- Hangs one gearmotor under the 3 mm deck of a small robot car and keeps its wheel pointing straight within 1°.
- Datum: deck underside, on the line of the gearmotor's two bolts; x rearward.
- Gearmotor: two M3 through bolts across the car, 3.35 and 20.85 mm below the deck. Its flat side stands 2.5 mm outboard of the deck screws' line.
- Deck: 3.2 mm holes at x = -12, -4 and 4; M3 screws come from above through the last two.
- Keep clear: an encoder disc from x = 9.5 rearward; a motor strap from x = -8 forward, between 7.1 and 17.1 mm below the deck.
- Load: 20 N up at the wheel, 39 mm outboard.
- Indoor use; 40,000 a year.

The wheel load bends this part with 20 x 39 = 780 N mm. A 5 mm thick, 16 mm wide aluminium body sees about 16 MPa at the upper bolt hole, far below yield, and holds M3 threads directly. It is sawn from flat bar and milled, so it needs no mould.

Two deck screws 8 mm apart, each with 0.2 mm of play, would let the drive turn 1.4°. A 3 mm pilot goes into the third hole, 16 mm from the rear screw, and brings that down to 0.7°. The pilot stands on an arm only 6 mm deep, which passes 1.1 mm above the motor strap. Its tip is chamfered to find the hole.

The tapped holes carry 7 mm of thread. They pass the upper cross hole with 0.9 mm of metal between, the thinnest wall in the block.

CAD program (FreeCAD, mm):

```python
"""Motor block."""

import FreeCAD as App
import Part
from FreeCAD import Vector

wheel_d = 65
axle_z = wheel_d / 2
bolt_x, bolt_pitch = -22, 17.5
lead_in = 0.3
block_l = 16
block_t = 5
block_h = 25
block_screw_pitch = 8
block_thread = 7
pilot_x = -34
arm_l, arm_h, pilot_d, pilot_h = 6, 6, 3, 2.5  # the block's arm reaches over the motor's strap and carries its pilot
deck_under = 44.6
m3_clear = 3.2


def row(count, step):
    return [(k - (count - 1) / 2) * step for k in range(count)]


block_bolts = [axle_z - deck_under + dz for dz in row(2, bolt_pitch)]

block = Part.makeBox(block_l, block_t, block_h, Vector(-block_l / 2, -block_t / 2, -block_h))
arm = Part.makeBox(arm_l, block_t, arm_h, Vector(-block_l / 2 - arm_l, -block_t / 2, -arm_h))
pilot = Part.makeCylinder(pilot_d / 2, pilot_h, Vector(pilot_x - bolt_x, 0, 0))
pilot = pilot.makeChamfer(lead_in, [e for e in pilot.Edges if e.CenterOfMass.z > pilot_h - 0.01])
block = block.multiFuse([arm, pilot]).removeSplitter()

for x in row(2, block_screw_pitch):
    top = Vector(x, 0, 0)
    block = block.cut(Part.makeCylinder(3 / 2, block_thread, top, Vector(0, 0, -1)))  # M3
    block = block.cut(Part.makeCylinder(2.5 / 2, block_thread + 2, top, Vector(0, 0, -1)))
for z in block_bolts:
    block = block.cut(Part.makeCylinder(m3_clear / 2, block_t, Vector(0, -block_t / 2, z), Vector(0, 1, 0)))

result = block
Part.show(result)
```
